- Job: closes the calf of a prosthetic knee, and carries its battery and charge socket, so that both come away with it. 600 a year.
- Datum: the lower M3 screw's seat on the frame, on the middle line. The upper M3 seat is 82.5 mm higher and 10 further back.
- Opening: 35 wide, from 5.5 below the datum upward. The outer skin continues the calf, about 10 behind the datum at the foot and 18.5 behind it from 72 to 84 higher, then slopes forward.
- Battery: 34 × 52 × 12, 44 g, on 1 mm tape. The tape's back is centred 13.5 behind and 50 above, its top leaning back 5.3°.
- Two cable couplers, 7 × 20, taped on 3 behind, 10.5 above, 12.2 to each side.
- M8 charge socket, flange 10.2, seated 8 behind and 15 above. Its soft plug is 13.4 across, with a 1.6 tail 8.2 below and a finger flap to the left, as seen from behind.
- Splashes and knocks; battery and socket are sealed themselves.

The cover is a shell that carries several small things at set places, so it is moulded in PC-ABS and painted. The wall is 2.2 mm where the skin stands upright and thins to 1.9 at the foot, and the cover stays 0.3 clear of the opening on each side.

Battery and couplers need flat seats inside a curved skin. Thin ribs, 0.9 mm wide at their tops, reach inward to those planes; solid pads would sink on the outside. Five ribs hold the battery's tape, and two hold each coupler. The couplers' ribs set the width, for they are about 7 tall and widen toward the skin. With tops of 1.4 they would be 1.6 wide at the root on a wall of 2.0, some 80% where 60% is the usual limit, and would sink too; with 0.9 those roots are 1.1, some 55%.

Both screws sit in wells with a 2 mm floor, so their heads lie below the skin. The socket's floor is 2 mm thick too, with a hole of 8.2. The recess round it is 13 mm, which squeezes the 13.4 plug. Beside it a scoop 9 mm wide lets a fingernail under the flap, and a 1.9 hole takes the tail.

The upper lip ends in a land that touches nothing. The gate goes there.

CAD program (CadQuery, mm):

```python
"""Rear cover. The hatch over the battery, with the charge port.

The brief's datum lies at (0, 34, 61.5); y points back, z up, and x to the left as seen from behind."""

import math
import cadquery as cq

KNEE_Z = 240
PIVOT_Y, PIVOT_Z = 7, 68  # the damper's lower pivot
SHIN = [(15, -23.5, 7, -22.7, 11.5, -20.5, 0, 14, -18), (38, -28, 11, -26.7, 17.5, -21.9, 0, 20, -18), (60, -31.3, 13.5, -29.8, 21, -22, 0.2, 23, -17.5),
        (85, -35, 15, -33.4, 24.3, -22, 0.6, 26, -16), (120, -38.5, 15, -37, 27.7, -19.5, 1.2, 29.2, -12), (155, -41.3, 15.5, -39.8, 30, -17, 1.4, 31, -5.5),
        (190, -44.5, 17, -43, 30.6, -22, 0.6, 31.4, 1.5), (215, -47, 21, -45, 31, -29, 0, 31.7, 5.5), (240, -47, 23, -44.5, 31.1, -32, 0, 31.8, 7),
        (260, -44.5, 23, -42, 30.9, -32, 0, 31.6, 7)]
CALF = [(15, 25.5, -6, 20, 9, 0.6, 13.5, 22, 23), (36, 28.5, -4, 23.5, 13, 1, 17, 26, 27.5), (52, 29, -3, 25, 21, 1.3, 21.5, 41, 42.5), (85, 31, 1, 27.5, 27, 1.3, 24, 47, 48.5),
        (120, 33, 5, 30.5, 29, 1.3, 27, 50.5, 52), (134, 33.2, 6, 31.2, 27, 1.3, 27.5, 51, 52.5), (152, 32.3, 3, 32.2, 13, 1.3, 28, 51, 52.5), (172, 31.5, -0.5, 31.6, 1, 1.1, 28, 51, 52.5),
        (200, 31.6, 4.5, 31.6, 5.5, 0.8, 28, 51, 52.5), (232, 31.8, 7.7, 31.8, 8.5, 0.6, 28, 51, 52.5)]
HOLLOW_OF_KNEE = [(11, 230), (10.5, 198), (26, 177), (62, 134)]  # y, z: the calf's top falls away to clear the thigh's socket when the knee bends
HOLLOW_R = 30
SEAM_GAP = 0.3
HEM = [(-60, 18), (62, 26.5)]  # y, z: the lower edge of the whole calf, below this cover
ROOM = [(56, 19.9, 18.4, 36.5), (85, 22.3, 21.6, 43), (120, 24.4, 24.2, 47), (148, 24.6, 24.4, 47.5), (170, 23.8, 23.6, 47.5), (196, 21, 20.8, 47.5), (232, 20, 19, 47.5)]  # z, wall x, corner x and y
FLOOR_Z1 = ROOM[0][0]
EAR_X = 32
HATCH_X = 17.5
BACK_BAR_Y0 = 36
BACK_BAR_Y1 = 44
BACK_BAR_Z0 = 140
POST_Y1 = 34
WALL = 2.2
BACK_SCREWS = [(POST_Y1, 61.5), (BACK_BAR_Y1, 144)]  # y, z
LIP_Y, LIP_Z = BACK_BAR_Y0 + 2, 161  # the rear cover's upper lip ends in a land, which touches nothing and takes the gate
WELL_D, WELL_BOSS_D, WELL_FLOOR = 6.2, 9, 2  # sunk seats of the covers' screws
RIB = 1.4
SEAT_RIB = 0.9  # the tops of the ribs under battery and couplers; a root over 60% of the wall would sink on the outside
PORT_Z, PORT_Y, PORT_D, PORT_HOLE = 76.5, 42, 13, 8.2
SCOOP_W, SCOOP_X, SCOOP_Y = 9, 10.5, 3  # room for a fingernail under the port cap's flap
TETHER_HOLE = 1.9
TETHER_Z = 8.2
BATTERY_T = 12
BATTERY_Y = 23.3
BATTERY_Z = 47.5
BATTERY_LEAN = 5.3
TAPE_L = 40
TAPE_T = 1
BATTERY_RIBS = (-10, -5, 0, 5, 10)
COUPLER_L = 20
COUPLER_X = 12.2
COUPLER_Y = 37
COUPLER_Z = 72
COUPLER_RIBS = (-1.8, 1.8)
BATTERY = cq.Location((0, PIVOT_Y, PIVOT_Z), (1, 0, 0), -BATTERY_LEAN) * cq.Location((0, BATTERY_Y, BATTERY_Z))
SIDES = (1, -1)


def forward(x, y, z):
    return cq.Location(cq.Plane((x, y, z), (1, 0, 0), (0, -1, 0)))


def backward(x, y, z):
    return cq.Location(cq.Plane((x, y, z), (1, 0, 0), (0, 1, 0)))


def placed(body, place):
    return cq.Workplane(obj=body.val().moved(place))


def block(x0, x1, y0, y1, z0, z1):
    return cq.Workplane().box(x1 - x0, y1 - y0, z1 - z0, centered=False).translate((x0, y0, z0))


def round_body(*points):
    """A round piece about z, its half section through (diameter, z)."""
    return cq.Workplane("XZ").polyline([(d / 2, z) for d, z in points]).close().revolve(360, (0, 0), (0, 1))


def drafted(d, length, angle):
    """A boss or pin down from z = 0, d across there, that grows by the angle."""
    return round_body((0, 0), (d, 0), (d + 2 * length * math.tan(math.radians(angle)), -length), (0, -length))


def between(rows, z):
    """The row at height z, on smooth curves through the given rows that never overshoot them."""
    rates = [[(v - u) / (b[0] - a[0]) for u, v in zip(a, b)] for a, b in zip(rows, rows[1:])]
    slopes = [rates[0], *([2 * p * q / (p + q) if p * q > 0 else 0 for p, q in zip(a, b)] for a, b in zip(rates, rates[1:])), rates[-1]]
    k = max([0] + [i for i, row in enumerate(rows[:-1]) if row[0] <= z])
    h = rows[k + 1][0] - rows[k][0]
    t = (z - rows[k][0]) / h
    return [(1 + 2 * t) * (1 - t) ** 2 * a + t * (1 - t) ** 2 * h * p + t * t * (3 - 2 * t) * b + t * t * (t - 1) * h * q for a, b, p, q in zip(rows[k], rows[k + 1], slopes[k], slopes[k + 1])]


def levels(rows, count):
    return [rows[0][0] + (rows[-1][0] - rows[0][0]) * k / (count - 1) for k in range(count)]


def flip(points):
    return [cq.Vector(-p.x, p.y, p.z) for p in reversed(points)]


def flowing(corners, ease=0.36):
    """A smooth curve that hugs an open polygon and rounds its corners."""
    poles = [corners[0]]
    for a, b, c in zip(corners, corners[1:], corners[2:]):
        poles += [b + (a - b) * ease, b, b + (c - b) * ease]
    poles.append(corners[-1])
    # the points where the spans of the uniform cubic B-spline over these poles meet
    second = poles[1] * (1 / 4) + poles[2] * (7 / 12) + poles[3] * (1 / 6)
    inner = [(a + b * 4 + c) * (1 / 6) for a, b, c in zip(poles[2:], poles[3:], poles[4:-2])]
    last_but_one = poles[-4] * (1 / 6) + poles[-3] * (7 / 12) + poles[-2] * (1 / 4)
    points = [poles[0], second, *inner, last_but_one, poles[-1]]
    tangents = [(poles[1] - poles[0]) * 3, (poles[-1] - poles[-2]) * 3]
    return cq.Edge.makeSpline(points, tangents=tangents, parameters=[float(k) for k in range(len(points))], scale=False)


def calf_body():
    """The shank behind the seam, with the crease of its side panels and the hollow of the knee."""
    sections = []
    for z in levels(CALF, 32):
        _, belly_x, belly_y, crease_x, crease_y, step, corner_x, corner_y, back = between(CALF, z)
        seam_x, seam_y = between(SHIN, z)[-2:]
        side = [cq.Vector(seam_x, seam_y + SEAM_GAP, z), cq.Vector(belly_x, belly_y, z), cq.Vector(crease_x, crease_y, z)]
        band = [side[-1] + cq.Vector(-step, 1.2 * step, 0), cq.Vector(corner_x, corner_y, z)]
        sections.append(cq.Wire.assembleEdges([
            cq.Edge.makeBezier(side), cq.Edge.makeLine(side[-1], band[0]), flowing([*band, cq.Vector(0, back, z), *flip(band)], 0.4),
            cq.Edge.makeLine(flip(band)[-1], flip(side)[0]), cq.Edge.makeBezier(flip(side)), cq.Edge.makeLine(flip(side)[-1], side[0])]))
    outline = (
        cq.Workplane("YZ")
        .polyline([*HOLLOW_OF_KNEE, HEM[1], HEM[0], (HEM[0][0], HOLLOW_OF_KNEE[0][1])])
        .close()
        .extrude(2 * EAR_X, both=True)
        .edges(cq.selectors.BoxSelector((-1, 10, 176), (1, 27, 199)))
        .fillet(HOLLOW_R)
    )
    return cq.Workplane(obj=cq.Solid.makeLoft(sections)).intersect(outline)


def screw_well():
    """The sunk seat of an M3 cover screw, for a boss that stands on z = 0."""
    return round_body((0, -1), (3.4, -1), (3.4, WELL_FLOOR), (WELL_D, WELL_FLOOR), (WELL_D + 0.6, 15), (0, 15))


def scoop(y, width, taper):
    return (
        cq.Workplane(cq.Plane((0, y, PORT_Z), (1, 0, 0), (0, 1, 0)))
        .center(SCOOP_X / 2, 0)
        .slot2D(SCOOP_X + width, width)
        .extrude(10, taper=taper)
    )


def seat_rib(length):
    return cq.Workplane().rect(SEAT_RIB, length).workplane(offset=-12).rect(SEAT_RIB + 0.4, length + 4).loft()


calf = calf_body()

inside = (
    placed(drafted(PORT_D + 3.4, 15, 1), forward(0, PORT_Y - WELL_FLOOR, PORT_Z))
    .union(placed(drafted(TETHER_HOLE + 2 * RIB, 15, 1), forward(0, PORT_Y - WELL_FLOOR, PORT_Z - TETHER_Z)))
    .union(scoop(PORT_Y + SCOOP_Y - WELL_FLOOR, SCOOP_W + 2 * RIB, -1))
)
for y, z in BACK_SCREWS:
    inside = inside.union(placed(drafted(WELL_BOSS_D, 15, 1), forward(0, y, z)))
for seat, places, length in ((BATTERY * forward(0, BATTERY_T + TAPE_T, 0), BATTERY_RIBS, TAPE_L),  # the battery and the couplers are taped to these ribs
                             *((forward(side * COUPLER_X, COUPLER_Y, COUPLER_Z), COUPLER_RIBS, COUPLER_L - 4) for side in SIDES)):
    for x in places:
        inside = inside.union(placed(seat_rib(length), seat * cq.Location((x, 0, 0))))
inside = inside.intersect(calf.translate((0, -WALL / 2, -0.5)))

cover = (
    calf
    .intersect(block(SEAM_GAP - HATCH_X, HATCH_X - SEAM_GAP, POST_Y1, 60, FLOOR_Z1 + SEAM_GAP, LIP_Z))
    .cut(block(-HATCH_X, HATCH_X, 0, LIP_Y, BACK_BAR_Z0, KNEE_Z))
    .cut(calf.translate((0, -WALL, -1)))
    .union(inside)
)
for y, z in BACK_SCREWS:
    cover = cover.cut(placed(screw_well(), backward(0, y, z)))
port = round_body((0, -3), (PORT_HOLE, -3), (PORT_HOLE, 0), (PORT_D, 0), (PORT_D + 0.4, 10), (0, 10))
tether = cq.Workplane("XZ", origin=(0, PORT_Y - WELL_FLOOR, PORT_Z - TETHER_Z)).circle(TETHER_HOLE / 2).extrude(-(10 + WELL_FLOOR))
cover = (
    cover
    .cut(placed(port, backward(0, PORT_Y, PORT_Z)))
    .cut(tether)
    .cut(scoop(PORT_Y + SCOOP_Y, SCOOP_W, -3))
)

result = cover
```
